Design the pinion on the motor that turns a robot's base joint.

Measured from the motor's flange face, the shaft has a shoulder at 8 mm and ends at 45 mm. It is 22 mm in diameter with a 6 mm key and an M8 thread in its end for a clamping screw and washer. The mating gear has 105 teeth of module 1.5, 20° pressure angle, lying from 27 to 45 mm. The shafts are 105 mm apart. The space round the pinion is 96 mm across and 55 mm deep, filled with grease.

The motor gives up to 19 N m at the joint's peak and runs to 4,500 rpm, reversing at every carton over two shifts. 200 a year.

The centre distance settles the tooth count: 2 x 105 / 1.5 − 105 = 35 teeth, a ratio of 3. The pitch diameter is 52.5 mm, so 19 N m makes 724 N at the teeth. Over the mate's 18 mm that is about 70 MPa of root bending, which is low. Wear from constant reversing matters more, so I take 16MnCr5, hobbed and case-hardened, with the bore ground afterwards.

The teeth are 20 mm wide and overlap the mate by 1 mm at each end, so small axial errors cost no contact. An 18 mm hub of 38 mm diameter fills the distance to the shaft shoulder. The whole pinion is 38 mm long and ends 1 mm beyond the shaft, so the washer clamps the pinion and not the shaft end.

The broached keyway leaves over 10 mm of steel under the tooth roots. The teeth are thinned by 0.08 mm for backlash.

The part in CadQuery (millimetres):

```python
"""Pinion of the base joint (J1). z = 0 is the hub's end on the shaft shoulder, 8 mm from the motor's flange face; z runs toward the shaft's end."""

import math
import cadquery as cq

LEAD = 0.5  # lead-in chamfer of seats, spigots and shaft ends
KEYS = {22: (6, 3.5, 2.8)}  # by shaft diameter: key width, depth in shaft and in hub; to DIN 6885


def polar(r, angle):
    t = math.radians(angle)
    return r * math.cos(t), r * math.sin(t)


J1_MODULE, J1_TEETH = 1.5, 35

BACKLASH = 0.08
width, bore, hub, hub_l = 20, 22, 38, 18  # the hub starts at z = 0, the teeth follow it
length = hub_l + width


def tooth_line(module, teeth, backlash=BACKLASH):
    """(radius, half angle) of an involute tooth at its root, up its flank and at its tip; pressure angle 20 degrees."""
    pitch = module * teeth / 2
    base, root, tip = pitch * math.cos(math.radians(20)), pitch - 1.25 * module, pitch + module
    involute = lambda r: math.sqrt(max(r / base, 1) ** 2 - 1) - math.acos(min(base / r, 1))
    half = lambda r: (math.pi * module / 2 - backlash) / (2 * pitch) + involute(pitch) - involute(r)
    low = max(base, root + 0.35 * module)
    return [(root, half(low) + 0.15 * module / root), *[(r, half(r)) for r in (low, (low + tip) / 2, tip)]]


def spur_teeth(module, teeth, z0, z1):
    line = tooth_line(module, teeth)
    at = lambda k, n, side: polar(line[n][0], 360 * k / teeth + side * math.degrees(line[n][1]))
    profile = cq.Workplane("XY", origin=(0, 0, z0)).moveTo(*at(0, 0, -1))
    for k in range(teeth):
        if k > 0:
            profile = profile.lineTo(*at(k, 0, -1))
        profile = (
            profile.lineTo(*at(k, 1, -1))
            .threePointArc(at(k, 2, -1), at(k, 3, -1))
            .lineTo(*at(k, 3, 1))
            .threePointArc(at(k, 2, 1), at(k, 1, 1))
            .lineTo(*at(k, 0, 1))
        )
    return profile.close().extrude(z1 - z0)


hub_body = cq.Workplane("XY").circle(hub / 2).extrude(hub_l + 1).faces("<Z").edges().chamfer(LEAD)

# bore, chamfered at both ends
bore_body = (
    cq.Workplane("XZ")
    .polyline([
        (0, 0),
        (bore / 2 + LEAD, 0),
        (bore / 2, LEAD),
        (bore / 2, length - LEAD),
        (bore / 2 + LEAD, length),
        (0, length),
    ])
    .close()
    .revolve(360, (0, 0, 0), (0, 1, 0))
)

key_width, _, key_depth = KEYS[bore]
keyway = cq.Workplane("XY").box(bore / 2 + key_depth, key_width, length, centered=(False, True, False))

result = (
    spur_teeth(J1_MODULE, J1_TEETH, hub_l, length)
    .union(hub_body)
    .cut(bore_body)
    .cut(keyway)
)
```
